Left wall of a chest of drawers that carries a small router. Depths count from the wall's front edge, heights from the floor.

- Bed: underside at 758, rear edge at depth 461; 6 mm dowels at depths 39.5, 219.5 and 399.5, 9 mm outside the wall's inner face.
- Three rails: depth 9, heights 735, 510 and 285, 6 mm dowels 11 above and below.
- Two plinths: depths 9 and 438.5, height 41.5, dowels 29.5 above and below.
- Back: 4 mm thick at depth 452.5, reaching 7.5 mm into the wall.
- Drawer runners: screws enter 15 mm, at depths 69.5 and 369.5, heights 625, 400 and 175.
- Outside, two brackets carry 65 N. Screws enter 14 mm at (60.5, 751), (70.5, 751), (36.5, 725), (36.5, 695), (60.5, 665), and at depths 422.5 and 444.5, heights 751 and 665.
- Outside, a switch: two 2 mm screws at (448.5, 652 ± 3.25).
- A key must reach four motor screws on a 44 mm circle round (279.5, 712) from inside.
- Dry room; 20 a year.

The wall is a flat board with many holes, so I saw it from MDF, groove and drill it on a router and paint it. The dowel holes in the top edge are drilled in a jig.

The deepest holes set the thickness. The runners' screws enter 15 mm and get 16 mm pilots, so an 18 mm board keeps 2 mm behind them. The board is 461 x 758 mm, to meet the bed.

The back slides into a groove 4.2 mm wide and 8 mm deep, which leaves 10 mm of board and 0.5 mm of room at the back's edge. Dowel holes are 11 mm deep in the face and 20 mm deep in the top edge, where there is more wood. The brackets' pilots are 2.5 mm wide and 15 mm deep.

For the key I cut one 54 mm hole at (279.5, 712). It uncovers all four screw heads at once, as they span about 50 mm.

The model, in build123d:

```python
"""Left side. Its inner face lies on x = 0 and its outer face on x = -18; y = 0 lies 219.5 mm behind its front edge, and z = 0 on the floor."""

from functools import cache
from build123d import *

CLEAR_M4 = 4.5
PILOT_2 = 1.6
PILOT_35 = 2.5
CHEST_D = 483
BED_Z = 780
TOP_T = 22
BOARD_T = 18
FRONT_T = 22
SIDE_H = BED_Z - TOP_T
CASE_FRONT, CASE_BACK = FRONT_T - CHEST_D / 2, CHEST_D / 2
DRAWER_H = 200
FINGER_GAP = 25
DRAWER_ZS = [SIDE_H - k * (DRAWER_H + FINGER_GAP) for k in (1, 2, 3)]
RAIL_H, PLINTH_H = 46, DRAWER_ZS[-1]
BACK_Y, GROOVE_W, BACK_GROOVE = 233, 4.2, 8
CROSS_BOARDS = [(CASE_FRONT + BOARD_T / 2, z + DRAWER_H + FINGER_GAP - RAIL_H / 2, RAIL_H) for z in DRAWER_ZS]
CROSS_BOARDS += [(y, PLINTH_H / 2, PLINTH_H) for y in (CASE_FRONT + BOARD_T / 2, BACK_Y - 14)]  # y, z, height
DOWEL_D = 6
DOWEL_FACE = 11
DOWEL_EDGE = 20
DOWEL_INSET = 12
TOP_DOWEL_YS = (-180, 0, 180)
BOX_Z = 12
RUNNER_Z = 80
RUNNER_SCREW_YS = (-150, 150)
SERVICE_Y, SERVICE_D = 60, 54  # a hole in each side, through which a key reaches the Y drive's screws
Y_RANGE = (-137, 167)  # every range ends at a hard stop; its switch trips before that
Y_AXIS_Z = 712
LEG_Y = 22
LEG_L = 100
FRONT_WALL_Y, REAR_WALL_Y = LEG_Y - LEG_L / 2 + Y_RANGE[0], LEG_Y + LEG_L / 2 + Y_RANGE[1]
FRONT_BRACKET_SCREWS = [(6, 39), (16, 39), (-18, 13), (-18, -17), (6, -47)]  # along y from the bracket's own end wall toward the other bracket, and height from Y_AXIS_Z
REAR_BRACKET_SCREWS = [(14, 39), (36, 39), (14, -47), (36, -47)]
FIN_Z, LEFT_FIN, RIGHT_FIN = -60, (14, 34), (-LEG_L / 2, 0)  # the fins that trip the Y switches
SWITCH_HOLES = 6.5
SWITCH_REACH = 6
SUPPLY_AT = (-120, 380)
SUPPLY_SCREWS = [(u * 25, v * 75) for u in (-1, 1) for v in (-1, 1)]
MAINS_AT = (-120, 520)
MAINS_EARS = [(u * 68, v * 46) for u in (-1, 1) for v in (-1, 1)]
CONTROL_AT = (110, 520)
CONTROL_EARS = [(u * 79, v * 36) for u in (-1, 1) for v in (-1, 1)]
Y_SWITCH_YS = [LEG_Y + fin + end + s * SWITCH_REACH for s, fin, end in zip((-1, 1), RIGHT_FIN, Y_RANGE)]
HOME_SWITCH_Y = LEG_Y + LEFT_FIN[1] + Y_RANGE[1] + SWITCH_REACH  # on the left side; it squares the gantry
X = Vector(1, 0, 0)
Z = Vector(0, 0, 1)
ON_BASE = (Align.CENTER, Align.CENTER, Align.MIN)
CUT, BOTH = Mode.SUBTRACT, (-1, 1)


def frame(at, z=Z, x=None):
    return Plane(origin=at, z_dir=z, x_dir=x).location


def span(size, middle=0):
    return middle - size / 2, middle + size / 2


def block(x, y, z, mode=Mode.ADD):
    """A box between two values on each axis."""
    with Locations(tuple(sum(s) / 2 for s in (x, y, z))):
        Box(*(abs(b - a) for a, b in (x, y, z)), mode=mode)


def bosses(d, length, along, *points, mode=Mode.ADD):
    with Locations(*(frame(p, along) for p in points)):
        Cylinder(d / 2, length, align=ON_BASE, mode=mode)


def holes(d, depth, along, *points):
    bosses(d, depth, along, *points, mode=CUT)


def drilled(table):
    """Holes from rows of (diameter, depth, along, points)."""
    for d, depth, along, points in table:
        holes(d, depth, along, *points)


def cross_dowel_zs(height):
    return [s * (height / 2 - DOWEL_INSET) for s in BOTH]


def bracket_screws():
    """The rod brackets' screws on a side of the chest, as (y, z)."""
    front = [(FRONT_WALL_Y + u, Y_AXIS_Z + v) for u, v in FRONT_BRACKET_SCREWS]
    return front, [(REAR_WALL_Y - u, Y_AXIS_Z + v) for u, v in REAR_BRACKET_SCREWS]


def side_holes(s):
    """The left (-1) or right (1) side: holes in its inner face, and those in its outer face and top edge."""
    outside = lambda points, middle=(0, 0): [(s * BOARD_T, middle[0] + y, middle[1] + z) for y, z in points]
    inner = [
        (DOWEL_D, DOWEL_FACE, s * X, [(0, y, z + dz) for y, z, h in CROSS_BOARDS for dz in cross_dowel_zs(h)]),
        (PILOT_35, 16, s * X, [(0, y, z + BOX_Z + RUNNER_Z) for y in RUNNER_SCREW_YS for z in DRAWER_ZS]),
    ]
    others = [
        (DOWEL_D, DOWEL_EDGE, -Z, [(s * BOARD_T / 2, y, SIDE_H) for y in TOP_DOWEL_YS]),
        (PILOT_35, 15, -s * X, outside(sum(bracket_screws(), []))),
        (PILOT_2, 6, -s * X, outside([(y, Y_AXIS_Z + FIN_Z + v * SWITCH_HOLES / 2) for y in (Y_SWITCH_YS if s > 0 else [HOME_SWITCH_Y]) for v in BOTH])),
    ]
    if s > 0:
        others += [
            (PILOT_35, 15, -X, outside(MAINS_EARS, MAINS_AT) + outside(CONTROL_EARS, CONTROL_AT)),
            (CLEAR_M4, BOARD_T, -X, outside(SUPPLY_SCREWS, SUPPLY_AT)),
        ]
    return inner, others


def side(s):
    with BuildPart() as panel:
        block((0, s * BOARD_T), (CASE_FRONT, CASE_BACK), (0, SIDE_H))
        block((0, s * BACK_GROOVE), span(GROOVE_W, BACK_Y), (0, SIDE_H), CUT)
        holes(SERVICE_D, BOARD_T, s * X, (0, SERVICE_Y, Y_AXIS_Z))
        drilled(sum(side_holes(s), []))
    return panel.part


@cache
def make_left_side():
    return side(-1)


result = make_left_side()
```
